At the top of a robot's panning mast, this part carries the forward-looking ultrasonic sender and covers its two leads where they pass back round the post. The post is upright and 9 mm in diameter, and runs from 3.3 mm below the beam's axis to 13.2 mm above it; at beam height a 2.5 mm set screw stands 0.5 mm out of its front. The sender weighs 5 g and is 22.5 mm in diameter and 10.5 mm long, with two 3 mm pins 12 mm apart at its back; the mast swings at up to 300 degrees a second, indoors, and one part is needed a year.

The sender should sit close to the post, to keep the swinging mass near the mast. Only a 1.6 mm floor and a 0.2 mm gap separate them. The pins pass through it in 2.4 mm holes and straddle the post, since they are 12 mm apart and the post is 9.

The cup is 25.2 mm across with a 22.8 mm bore, which leaves 0.3 mm for glue. The sender's face stands 0.5 mm out of it, so no rim shades the beam.

Behind the cup a hollow strap surrounds the post in a 9.2 mm hole and tapers to the rear, 24 mm behind the post's axis. It is open underneath, so the leads can drop out, and its walls are 1.3 mm. The set screw's end stands in a hole in the cup's floor and fixes the direction of aim while the glue sets.

Such thin, joined shapes suit printing in ABS, mouth down, with supports in the cup.

CAD program (CadQuery, mm):

```python
"""Head shell. A cup for the transducer and a hollow strap for its leads; z points forward from the mast, y up."""

import cadquery as cq

M25_HOLE = 2.7
JOINER_D = 9
SONAR_D = 22.5
SONAR_L = 10.5
SONAR_PINS = 12
SHELL_D = 25.2
SHELL_BACK = 6.3
SONAR_PLAY = 0.3
SONAR_SEAT = SONAR_D + SONAR_PLAY
STRAP_L, STRAP_H, STRAP_W, STRAP_WALL = 24, 6.5, 17.5, 1.3

SIDES = (1, -1)

back = JOINER_D / 2 + 0.2


def strap(inset):
    w, tip = STRAP_W / 2 - inset, 3.2 - inset
    return (
        cq.Workplane("XZ", origin=(0, STRAP_H / 2 - inset, 0))
        .polyline([(w, back), (-w, back), (-w, -3), (-tip, inset - STRAP_L), (tip, inset - STRAP_L), (w, -3)])
        .close()
        .extrude(STRAP_H)
    )


shell = (
    cq.Workplane("XY", origin=(0, 0, back))
    .circle(SHELL_D / 2)
    .extrude(SHELL_BACK + SONAR_L - 0.5 - back)
    .faces("<Z")
    .edges()
    .chamfer(1)
)
shell = shell.union(strap(0)).cut(strap(STRAP_WALL))

floor = cq.Workplane("XY", origin=(0, 0, SHELL_BACK))
shell = shell.cut(floor.circle(SONAR_SEAT / 2).extrude(SONAR_L))
shell = shell.cut(cq.Workplane("XZ").circle(JOINER_D / 2 + 0.1).extrude(STRAP_H, both=True))

# the post's set screw stands in this hole and clocks the shell
shell = shell.cut(floor.circle(M25_HOLE / 2).extrude(-2))
shell = shell.cut(floor.pushPoints([(s * SONAR_PINS / 2, 0) for s in SIDES]).circle(1.2).extrude(-2))

result = shell
```
